Design one finger to serve both jaws of a parallel gripper. It holds upright round parts, 18 to 23 mm in diameter, with 100 N a jaw.

The datum is the top of the jaw's post at its outer face. The post is 10 mm wide and reaches 10.5 mm inward. In the outer face are M4 threads 4.5 and 15.5 mm down, each with a 7 mm centring sleeve standing 1.4 mm proud. The gripper's head lies 21.5 mm down. Fully open, the two outer faces are 53.8 mm apart, and each jaw can close by 10 mm.

On one jaw the finger also carries two depth-stop bars. Their M3 screws go in from above, 9 mm inward and 10 mm either side of centre, and their pads bear 10.5 mm down. The bars run from 4.2 to 28.7 mm inward, below that level, and pass under the opposite finger as the jaws close, so leave them room.

Width is limited to 32 mm. Parts may be hard steel; 3,000 fingers a year.

Hard parts would soon wear aluminium, so the finger is milled from stainless 420 and then hardened to about 50 HRC: annealed, at about 200 HB, its fine steps would soon be blunted by hard steel. Hardening can warp the finger by a few hundredths, so the sleeves' seats and the face that bears on the post get their last cut afterwards. The slot needs none, with 0.15 mm to spare on each side of the post.

It wraps round the post: a 10.3 mm slot takes the post, and a 4.8 mm back takes the screws and sleeves. The grip pulls the back away from the post, almost in line with the upper screw. That M4 takes about 100 N, far below its preload.

The slot opens into a V whose flanks lie about 41° from the travel. Each flank is 14 steps of 0.42 × 0.36 mm, left by the end mill, which bite into soft parts. Hard steel is held by friction alone: each flank presses with about 77 N, so at a friction of 0.1 the four hold about 30 N along the part. The finger reaches 19 mm inward, so the tips stand 15.8 mm apart when open. An 18 mm part is gripped after 6 mm of travel and a 23 mm part after about 2.

The gripping plate is 11 mm thick, with its underside at the bars' level. Only a leg at the back goes down to 21 mm, which leaves the bars free to run under the plate. The M3 heads are sunk 3.5 mm. At 28 mm wide, there is metal all round them.

The part in CadQuery (millimetres):

```python
"""Finger.

x = 0 is the post's outer face, with -x inward; z = 0 is the finger's top, 0.5 above the top of the post.
FINGER_Z and FINGER_SCREW_ZS are heights over the gripper's base.
Stainless 420, hardened to about 50 HRC after milling; the sleeves' seats and the face at x = 0 are finished after that.
"""

import cadquery as cq

SEAT_D, SEAT_DEPTH = 7, 1.5
FINGER_SCREW_ZS = (95, 84)
M4_CLEAR = 4.5
FINGER_W, FINGER_H, FINGER_BACK, FINGER_REACH, FINGER_R, FINGER_Z = 28, 21, 4.8, 19, 4.5, 100
FINGER_PLATE, FINGER_LEG, FINGER_INNER_R, FINGER_TIP, FINGER_EDGE, FINGER_SLOT = 11, 3, 1, 0.5, 0.3, 10.3
SERRATIONS, SERRATION_X, SERRATION_Y = 14, 0.42, 0.36
BAR_SCREW_X, BAR_SCREW_Y, M3_CLEAR, M3_BORE_D, M3_BORE_DEPTH = -9, 10, 3.4, 6, 3.5


def serration_steps():
    """The inner corner (x, y) of each step of a V flank, from the tip to the slot."""
    return [(-FINGER_REACH + (k + 1) * SERRATION_X, FINGER_SLOT / 2 + (SERRATIONS - k) * SERRATION_Y) for k in range(SERRATIONS)]


FINGER_OUTLINE = [(-FINGER_REACH, FINGER_TIP - FINGER_W / 2), (FINGER_TIP - FINGER_REACH, -FINGER_W / 2),
                  (FINGER_BACK, -FINGER_W / 2), (FINGER_BACK, FINGER_W / 2),
                  (FINGER_TIP - FINGER_REACH, FINGER_W / 2), (-FINGER_REACH, FINGER_W / 2 - FINGER_TIP)]

finger = (
    cq.Workplane("XY")
    .polyline(FINGER_OUTLINE).close()
    .extrude(-FINGER_H)
    .edges("|Z and >X").fillet(FINGER_R)
    .faces(">Z").edges().chamfer(FINGER_EDGE)
)
step = (
    cq.Workplane("XZ")
    .polyline([(-FINGER_REACH - 1, -FINGER_H - 1), (-FINGER_LEG, -FINGER_H - 1),
               (-FINGER_LEG, -FINGER_PLATE), (-FINGER_REACH - 1, -FINGER_PLATE)]).close()
    .extrude(FINGER_W, both=True)
    .edges("|Y and >X and >Z").fillet(FINGER_INNER_R)
)

# The slot for the jaw post opens into the serrated V
flank = [p for x, y in serration_steps() for p in ((x, y), (x, y - SERRATION_Y))]
flank = [(-FINGER_REACH - 1, flank[0][1]), *flank, (0, FINGER_SLOT / 2)]
slot = (
    cq.Workplane("XY")
    .polyline([(x, -y) for x, y in flank] + flank[::-1]).close()
    .extrude(-FINGER_H)
)

finger = finger.cut(step).cut(slot)
finger = (
    finger.copyWorkplane(cq.Workplane("ZY"))
    .pushPoints([(z - FINGER_Z, 0) for z in FINGER_SCREW_ZS])
    .cboreHole(M4_CLEAR, SEAT_D, SEAT_DEPTH)
)
finger = (
    finger.copyWorkplane(cq.Workplane("XY"))
    .pushPoints([(BAR_SCREW_X, side * BAR_SCREW_Y) for side in (-1, 1)])
    .cboreHole(M3_CLEAR, M3_BORE_D, M3_BORE_DEPTH)
)

result = finger
```
